- Closes the outer side of a small ball joint and carries two bare screws that limit the joint's swing. The joint hangs between this part and a 3 mm acrylic lever.
- Datum: the ball's axis.
- Ball: an M2 screw passes through this part, the ball and the lever. The ball's collars keep the two 5.8 mm apart.
- Limit screws: two M1.6, at 5.3 mm to either side and 2 mm below the axis. They must be tight in this part; their tips stand in plain 1.7 mm holes in the lever.
- Load: the joint pulls with 40 N, of which about 24 N reaches this part.
- Room is short on the outer side, where a spring runs past.
- Nine per product, 13,500 a year. Sweaty hands are near.

It must hold threads in very little thickness, so it is steel, 1 mm thick: nearly three turns of the M1.6 thread's 0.35 mm pitch, enough to lock a screw whose far end is also supported. At 13,500 a year, a die that pierces and blanks in one stroke is the cheap way. Tapping follows, then tumbling and nickel plating against sweat.

The outline follows the three holes. A 2.8 mm radius surrounds the 2.2 mm centre hole, and 1.9 mm radii surround the threads, which leaves 1.1 mm of steel there, about the sheet's thickness and so safe to pierce. A shallow R40 curve closes the lower edge. The whole is 14.4 x 7.1 mm.

The 24 N bears on the centre hole with 24 / (2 x 1) = 12 MPa, so strength doesn't set the thickness; the threads do.

The part in CadQuery (millimetres):

```python
"""Stud plate."""

import math
import cadquery as cq

M2_CLEAR = 2.2
LIMIT_X, LIMIT_Y = 5.3, 2  # the two limit screws, from the ball's axis
LIMIT_THREAD = 1.6
STUD_PLATE_T, STUD_PLATE_HUB, STUD_PLATE_EAR, STUD_PLATE_BELLY = 1, 2.8, 1.9, 40


def polar(radius, angle, centre=(0, 0)):
    return centre[0] + radius * math.cos(math.radians(angle)), centre[1] + radius * math.sin(math.radians(angle))


def bearing(a, b):
    return math.degrees(math.atan2(b[1] - a[1], b[0] - a[0]))


def crossing(a, ra, b, rb):
    """The point ra from a and rb from b, left of the line from a to b."""
    d = math.dist(a, b)
    return polar(ra, bearing(a, b) + math.degrees(math.acos((ra * ra + d * d - rb * rb) / (2 * ra * d))), a)


def limit_holes(way=-1):
    return [(x, way * LIMIT_Y) for x in (-LIMIT_X, LIMIT_X)]


def stud_plate_blank():
    left, right = limit_holes()
    belly = crossing(left, STUD_PLATE_BELLY - STUD_PLATE_EAR, right, STUD_PLATE_BELLY - STUD_PLATE_EAR)
    low = polar(STUD_PLATE_BELLY, bearing(belly, right), belly)
    flank = bearing((0, 0), right) + math.degrees(math.acos((STUD_PLATE_HUB - STUD_PLATE_EAR) / math.hypot(*right)))
    ear, hub = polar(STUD_PLATE_EAR, flank, right), polar(STUD_PLATE_HUB, flank)
    other = lambda p: (-p[0], p[1])
    return (
        cq.Workplane("XY")
        .moveTo(*other(low))
        .threePointArc((0, belly[1] - STUD_PLATE_BELLY), low)
        .threePointArc(polar(STUD_PLATE_EAR, 0, right), ear)
        .lineTo(*hub)
        .threePointArc((0, STUD_PLATE_HUB), other(hub))
        .lineTo(*other(ear))
        .threePointArc(polar(STUD_PLATE_EAR, 180, left), other(low))
        .close()
    )


plate = (
    stud_plate_blank()
    .extrude(STUD_PLATE_T)
    .faces(">Z")
    .workplane(origin=(0, 0, 0))
    .hole(M2_CLEAR)
    .pushPoints(limit_holes())
    .hole(LIMIT_THREAD)
)

result = plate
```
